We want as much lift as the room between hull and shell allows, just behind an ROV's front frame. It must survive 3.5 MPa. 100 a year.

Datum: hull axis, and the frame's rear face (aft positive).

- hull: 128 mm diameter
- the front frame's 148 mm ring carries the part; the next frame stands at 82 mm
- outside the ring, cable grommets and the upper shell's screw wells reach up to 2 mm aft; on each side a thruster's arm starts at 80.5 mm
- inside the shells: half width 102 mm at the front, growing to 112 mm; top 87 mm up, growing to 97; floor 82 mm down
- the upper shell lifts straight up, and opens sideways into hollow wings from 25 mm above the axis
- spine: 30 mm wide, underside 80 mm up
- shell troughs of 39.5 mm radius about (±91, −88.5)
- a screw head on the centre line, up to 75 mm below the axis
- 5 mm leads along (±86, +22)

Lift per litre and crush strength choose the material: rigid closed-cell PMI foam of about 200 kg/m³ gives some 0.8 kg of lift a litre, and is taken to crush at 9 MPa against the 3.5 MPa here. That is a margin of 2.6. At this density PVC, with about 5 MPa, would leave only 1.4, and polyurethane, with about 3 MPa, would crush. It is milled from block and sealed all over, so that no cut cell takes up water.

The shells taper toward the nose. Instead of a carved surface, the outside has seven steps from 3 to 80 mm aft. Each follows the room at its slimmer end, 0.7 mm inside the shell, and lies within the step behind it. A cutter therefore reaches all of them from the front.

Beside the wings' openings the flanks stand upright, so the upper shell lifts off without catching. A 129.5 mm bore passes the hull. Grooves clear the troughs and the screw head, and 12 mm bores pass the leads. The spine's groove is wide enough, and its floor lies 79.3 mm above the axis, 0.7 mm under the spine. With a floor 80 mm up, level with the spine's underside, the sealing coat would hold the spine off its frames. At the front a 146 mm collar reaches the frame's ring and is glued to it.

The model, in CadQuery:

```python
"""Front float. Its collar is glued to the front frame.
The origin is the vehicle's: the hull's axis lies at x = 0, z = 151, and the frame's rear face at y = 24; y points aft and z up."""

import math
import cadquery as cq

BODY = [
    (-62, 63.5, 67, 211.5, 6.0, 2.2, 150),
    (-45, 67, 66.5, 218, 5.0, 2.15, 151),
    (-20, 79, 66, 228, 3.8, 2.1, 155),
    (5, 97, 66, 235.5, 3.1, 2.35, 160),
    (50, 111, 66, 245, 2.8, 2.7, 164),
    (120, 115, 66, 251, 2.55, 2.7, 165),
    (220, 115, 66, 252, 2.5, 2.6, 165),
    (300, 108, 67, 248, 2.35, 2.35, 161),
    (370, 95, 68, 241, 2.15, 2.15, 155),
    (432, 80.5, 69.5, 233, 2.0, 2.0, 151),
]
WALL = 2.5
TAIL_Y = 425
WING_TOP = 237.5
LAMP_TROUGH_R = 37
HULL_Z = 151
HULL_D = 128
PLATE_T = 8
RING_R = 74
FRAME_Y = 16  # front face
KEEL_TOP = 65
SPINE_Z = 231
FLOAT_GAP = 0.7
LAMP_X = 91
LAMP_Z = 62.5


def outline(corners):
    """A face through corners (x, z). A third number rounds that corner; the first and last stay sharp."""
    points = [cq.Vector(c[0], c[1]) for c in corners]
    path = cq.Workplane("XZ").moveTo(points[0].x, points[0].y)
    for k, here in enumerate(points[1:], 1):
        if len(corners[k]) == 2:
            path = path.lineTo(here.x, here.y)
            continue
        size = corners[k][2]
        back, on = (points[k - 1] - here).normalized(), (points[k + 1] - here).normalized()
        half = back.getAngle(on) / 2
        cut = size / math.tan(half)
        start, end = here + back * cut, here + on * cut
        crown = here + (back + on).normalized() * (size / math.sin(half) - size)
        path = path.lineTo(start.x, start.y).threePointArc((crown.x, crown.y), (end.x, end.y))
    return cq.Face.makeFromWires(path.close().val())


def both_sides(corners):
    """Half an outline, and its mirror image about x = 0."""
    return [*corners, *((-c[0], *c[1:]) for c in reversed(corners))]


def rods(diameter, points, start, end):
    """Cylinders along y at points (x, z)."""
    return cq.Workplane("XZ", origin=(0, start, 0)).pushPoints(points).circle(diameter / 2).extrude(start - end)


def body_row(y):
    """The body's sizes at y, on smooth curves through the rows."""
    rates = [[(v - u) / (b[0] - a[0]) for u, v in zip(a, b)] for a, b in zip(BODY, BODY[1:])]
    slopes = [rates[0], *([2 * p * q / (p + q) if p * q > 0 else 0 for p, q in zip(a, b)] for a, b in zip(rates, rates[1:])), rates[-1]]
    k = min(max(sum(row[0] <= y for row in BODY) - 1, 0), len(BODY) - 2)
    step = BODY[k + 1][0] - BODY[k][0]
    t = (y - BODY[k][0]) / step
    return [(1 + 2 * t) * (1 - t) ** 2 * a + t * (1 - t) ** 2 * step * p + t * t * (3 - 2 * t) * b + t * t * (t - 1) * step * q
            for a, b, p, q in zip(BODY[k], BODY[k + 1], slopes[k], slopes[k + 1])]


FLOAT_BORE = HULL_D + 1.5
FLOAT_CORNER = 10.5
FLOAT_NOTCH = (21, 31)
FLOAT_WAY = 12
FLOAT_FOOT = 71
FRONT_WAY = (86, 173)
WING_ROOF = WING_TOP - WALL - FLOAT_GAP
MOUTH_Z = 176
# from the widest step on: its two ends, the end at which the body is slimmer first, and the height up to which it fills the wing's root
FLOAT_STEPS = [(88, 104, WING_ROOF), (72, 88, WING_ROOF), (58, 72, WING_ROOF), (48, 58, 232), (40, 48, 229.5), (33, 40, 227), (27, 33, 225)]
FLOAT_COLLAR = 2 * RING_R - 2


def room_x(y, z):
    """Half the width of the room for foam at a height."""
    _, half, low, high, above, under, widest = body_row(y)
    inset = WALL + FLOAT_GAP
    power, height = (above, high - widest) if z > widest else (under, widest - low)
    return (half - inset) * (1 - (abs(z - widest) / (height - inset)) ** power) ** (1 / power)


def float_section(y, roof):
    """The body's section, with a notch for the spine. In a wing's root its side stands upright, within the upper shell's mouth, so that the shell lifts straight off."""
    foot_x, crown_x = FLOAT_NOTCH
    top = body_row(y)[3] - WALL - FLOAT_GAP
    shoulder = (top + roof) / 2
    crown = next(top - k / 2 for k in range(1, 40) if room_x(y, top - k / 2) > crown_x)
    corners = [(room_x(y, z), z) for z in (FLOAT_FOOT, 76, 80, 85, 92, 101, 110, 120, 131, 142, 154, 165, MOUTH_Z)]
    corners += [
        (room_x(y, MOUTH_Z), roof, 2),
        (room_x(y, roof), roof, FLOAT_CORNER),
        (room_x(y, shoulder), shoulder),
        (crown_x, crown),
        (foot_x, SPINE_Z - FLOAT_GAP, FLOAT_CORNER),  # the gap leaves room for the sealing coat under the spine
    ]
    return outline(both_sides(corners))


def float_steps():
    """Each step lies within the one before, so that a cutter reaches all from one end."""
    steps, section = cq.Workplane("XZ"), None
    for slim, other, roof in FLOAT_STEPS:
        here = float_section(slim, roof)
        section = section.intersect(here).clean().Faces()[0] if section else here
        step = cq.Solid.extrudeLinear(section, cq.Vector(0, other - slim, 0)).translate(cq.Vector(0, slim, 0))
        steps = steps.union(cq.Workplane(obj=step)) if steps.vals() and slim != FLOAT_STEPS[0][0] else cq.Workplane(obj=step)
    return steps


part = float_steps()
part = part.union(rods(FLOAT_COLLAR, [(0, HULL_Z)], FRAME_Y + PLATE_T, FRAME_Y + 2 * PLATE_T))

# Room for the hull, the lamps' troughs and the floor screws' heads, and the ways on each side
for x, z, diameter in (
    (0, HULL_Z, FLOAT_BORE),
    (LAMP_X, LAMP_Z, 2 * (LAMP_TROUGH_R + WALL + FLOAT_GAP)),
    (0, KEEL_TOP + 12 - FLOAT_CORNER, 2 * FLOAT_CORNER),
    (*FRONT_WAY, FLOAT_WAY),
):
    part = part.cut(rods(diameter, [(across, z) for across in {x, -x}], 0, TAIL_Y))

result = part
```
